- The grip by which one person pushes and steers a medical cart.
- Two brackets hold it, one at each end. Their facing sides are 456 mm apart, and each has a through bore 14 mm in diameter and 14 mm long, on a common axis.
- That axis lies 51 mm behind the cart's rear panel; fingers need at least 35 mm between bar and panel.
- Push or pull: 200 N, at worst in the middle with one hand.
- The bar must neither turn nor rattle, and its ends may not stand proud of the brackets.
- Bare hands and daily disinfectant.
- Annual quantity: 30.

Hands and disinfectant call for a metal that does not rust, so the bar is solid 304 stainless, from bright bar 20 mm in diameter. That size fills a hand and leaves 41 mm to the panel.

The only machining is a tenon at each end, 14.03 mm in diameter and 14 mm long. The 0.03 mm of interference presses it into the bracket, so the bar can't turn or rattle and needs no screw. Its shoulder stops against the bracket's inner side and sets the 456 mm between them; the end finishes flush outside. The edges have 0.5 mm chamfers, which also start the press fit.

With 200 N at the middle and the ends free, the bar sees 200 × 456 / 4 = 22.8 N m, or 29 MPa. If the brackets hold the ends stiffly, half of that reaches the tenon's root: 11.4 N m on 14 mm is 42 MPa. Both are far below yield.

CAD program (OpenSCAD, mm):

```openscad
// Handle bar.

$fn = 96;

LEAD_IN = 0.5;  // chamfer of turned edges, bores and spigots
PRESS = 0.03;   // interference of a press fit

HANDLE_HALF = 228;
HANDLE_D = 20;
HANDLE_TENON = 14;
HANDLE_BRACKET = 14;

// A rod from z = bottom to z = top with both ends chamfered.
module turned_rod(d, bottom, top, size = LEAD_IN) {
    rotate_extrude()
        polygon([
            [0, bottom],
            [d / 2 - size, bottom],
            [d / 2, bottom + size],
            [d / 2, top - size],
            [d / 2 - size, top],
            [0, top]
        ]);
}

module handle_bar() {
    length = 2 * HANDLE_HALF;
    tenon = HANDLE_TENON + PRESS;

    union() {
        turned_rod(HANDLE_D, 0, length);
        // One core forms the tenons at both ends.
        turned_rod(tenon, -HANDLE_BRACKET, length + HANDLE_BRACKET);
    }
}

handle_bar();
```
